Two of these hold each cover of an air cylinder to its barrel, and the user's M6 mounting bolts thread into the rear pair from outside.

Datum: the seat under the head, z outwards. The cover has a 12 mm counterbore, 8.2 mm deep, above the seat. Below it a 9.1 mm hole runs to z = -6.8; the screw should locate the cover in this hole. From there the barrel is tapped M9 x 1, at least 14 mm deep.

The mounting thread must reach 16 mm below the head's top. A 3 mm hexagon key, or an M5 bolt, must also pass right through the screw. The head must not stand above the counterbore and has to be driven from its end.

The piston's stop pulls each screw with 2.5 kN, repeatedly. Tightening torque is 12 N m. Indoor use, -20 to 80 °C. 40,000 a year.

A screw that is hollow from end to end has little section left, so strength comes first. It is cold headed in 23MnB4, rolled, drilled and tapped, hardened to class 8.8 and zinc plated.

The head is 11.7 x 8 mm and sits 0.2 mm below the surface. A T50 six-lobe socket, 4.5 mm deep, leaves room for the M6 thread below it, down to 16 mm. From there a 5.1 mm bore passes the key or an M5 bolt.

The first 4.5 mm under the head is a full 9 mm shank, which locates the cover. A short 8.35 mm waist follows, then 14 mm of thread that ends 13.2 mm into the barrel.

12 N m clamps with about 12 / (0.2 · 0.009) = 6.7 kN, well over the 2.5 kN pull. The weakest section is at the first turns of the M9 thread, with the M6 thread still inside: π/4 · (7.8² − 6²) = 19.5 mm², so the stress is about 340 MPa, against a yield of 640.

CAD program (CadQuery, mm):

```python
"""Flange screw."""

from math import cos, radians, sin
import cadquery as cq

LEAD_IN = 0.3
MOUNT_D = 6  # ISO 21287 mounting thread M6
MOUNT_CORE_D = 5.1  # passes an M5 through-bolt
FLANGE_HEAD_D = 11.7
FLANGE_HEAD_H = 8
FLANGE_THREAD_D = 9
FLANGE_PITCH = 1
FLANGE_WAIST_D = FLANGE_THREAD_D - 0.65 * FLANGE_PITCH
FLANGE_L = 20
FLANGE_SHANK_L = 4.5  # at the thread's full diameter
FLANGE_NECK_L = 0.6  # from shank to waist
FLANGE_THREAD_L = 14
SOCKET_POINTS = 9
SOCKET_ROOTS = 6.5
SOCKET_FLANKS = 8.5
LOBE_ANGLE = 18
SOCKET_DEPTH = 4.5
SOCKET_MOUTH_D = 9.4
SOCKET_MOUTH_DEPTH = 0.6
MOUNT_DEPTH = 16  # ISO 21287, size BG
HOLE_CHAMFER = 0.2


def socket_section():
    """Six lobes of the flange screw's socket."""
    tip, root, flank, side = SOCKET_POINTS / 2, SOCKET_ROOTS / 2, SOCKET_FLANKS / 2, LOBE_ANGLE / 2

    def spot(r, angle):
        return r * cos(radians(angle)), r * sin(radians(angle))

    section = cq.Workplane("XY", origin=(0, 0, FLANGE_HEAD_H)).moveTo(*spot(flank, -side))
    for lobe in range(0, 360, 60):
        section = section.threePointArc(spot(tip, lobe), spot(flank, lobe + side))
        section = section.threePointArc(spot(root, lobe + 30), spot(flank, lobe + 60 - side))
    return section.close()


def flange_screw_outline(thread_d):
    """Half section of the flange screw, with its threaded end at that diameter."""
    head, shank, waist, thread = FLANGE_HEAD_D / 2, FLANGE_THREAD_D / 2, FLANGE_WAIST_D / 2, thread_d / 2
    start = FLANGE_THREAD_L - FLANGE_L
    tip = waist - LEAD_IN
    points = [(0, -FLANGE_L), (tip, -FLANGE_L), (thread, thread - tip - FLANGE_L), (thread, start), (waist, start)]
    points += [(waist, -FLANGE_SHANK_L - FLANGE_NECK_L), (shank, -FLANGE_SHANK_L), (shank, -HOLE_CHAMFER), (shank + HOLE_CHAMFER, 0)]
    points += [(head, 0), (head, FLANGE_HEAD_H - LEAD_IN), (head - LEAD_IN, FLANGE_HEAD_H), (SOCKET_MOUTH_D / 2, FLANGE_HEAD_H)]
    points += [(MOUNT_D / 2, FLANGE_HEAD_H - SOCKET_MOUTH_DEPTH), (0, FLANGE_HEAD_H - SOCKET_MOUTH_DEPTH)]
    return list(dict.fromkeys(points))


result = (
    cq.Workplane("XZ")
    .polyline(flange_screw_outline(FLANGE_THREAD_D))
    .close()
    .revolve(360, (0, 0), (0, 1))
    .cut(socket_section().extrude(-SOCKET_DEPTH))
    .copyWorkplane(cq.Workplane("XY", origin=(0, 0, FLANGE_HEAD_H)))
    .cboreHole(MOUNT_CORE_D, MOUNT_D, MOUNT_DEPTH)
)
```
